The spring struts and dampers of a tracked carrier end in eyes that rock on fixed studs as the suspension moves. Mud gets everywhere. The surface on which an eye rocks must be replaceable without cutting off the stud.

- Stud: 19.96 mm diameter and 41 mm long from its shoulder, then an M12 thread. The shoulder is at least 30 mm across.
- Eye: lined bore of 24 mm, 39.6 mm wide, with its own seals. It must rock freely but not wander along the stud.
- An M12 flange nut, 26 mm across its flange, closes the end and must be fully tightened.
- Load: up to 8.2 kN across the eye.
- Quantity: 960 a year.

The nut has to clamp something solid while the eye stays free. A sleeve 42 mm long does both: it outlasts the 41 mm stud by 1 mm, so the nut presses the sleeve against the shoulder and never runs onto the stud's end.

It is turned from S355 bar with a 20 mm bore. The journal is turned to 23.92 mm, and hard chrome takes half of the 0.08 mm play, which gives the eye's liner and seals a hard surface that resists rust. At 8.2 kN the pressure is 8,200 / (24 × 39.6) = 8.6 MPa.

A flange 30 mm across and 2 mm thick is part of the outer end. It leaves 40 mm between itself and the shoulder, so the 39.6 mm eye has 0.4 mm of side play. The journal's plain end has a 0.5 mm chamfer to lead it into the seals.

The model, in FreeCAD:

```python
"""Eye sleeve."""

import FreeCAD as App
import Part
from FreeCAD import Vector

LEAD = 0.5  # lead-in chamfer
CHROME_PLAY = 0.08
EYE_PIN = 20
EYE_L = 40
SLEEVE_D, SLEEVE_FLANGE = 24, (30, 2)  # each eye rocks on a sleeve, which its nut clamps

bore, journal, flange, end = EYE_PIN / 2, (SLEEVE_D - CHROME_PLAY) / 2, SLEEVE_FLANGE[0] / 2, EYE_L + SLEEVE_FLANGE[1]
outline = [
    Vector(bore, 0, LEAD),
    Vector(bore + LEAD, 0, 0),
    Vector(journal - LEAD, 0, 0),
    Vector(journal, 0, LEAD),
    Vector(journal, 0, EYE_L),
    Vector(flange, 0, EYE_L),
    Vector(flange, 0, end),
    Vector(bore, 0, end),
]
profile = Part.Face(Part.makePolygon(outline + outline[:1]))
sleeve = profile.revolve(Vector(0, 0, 0), Vector(0, 0, 1), 360)

result = sleeve
Part.show(result)
```
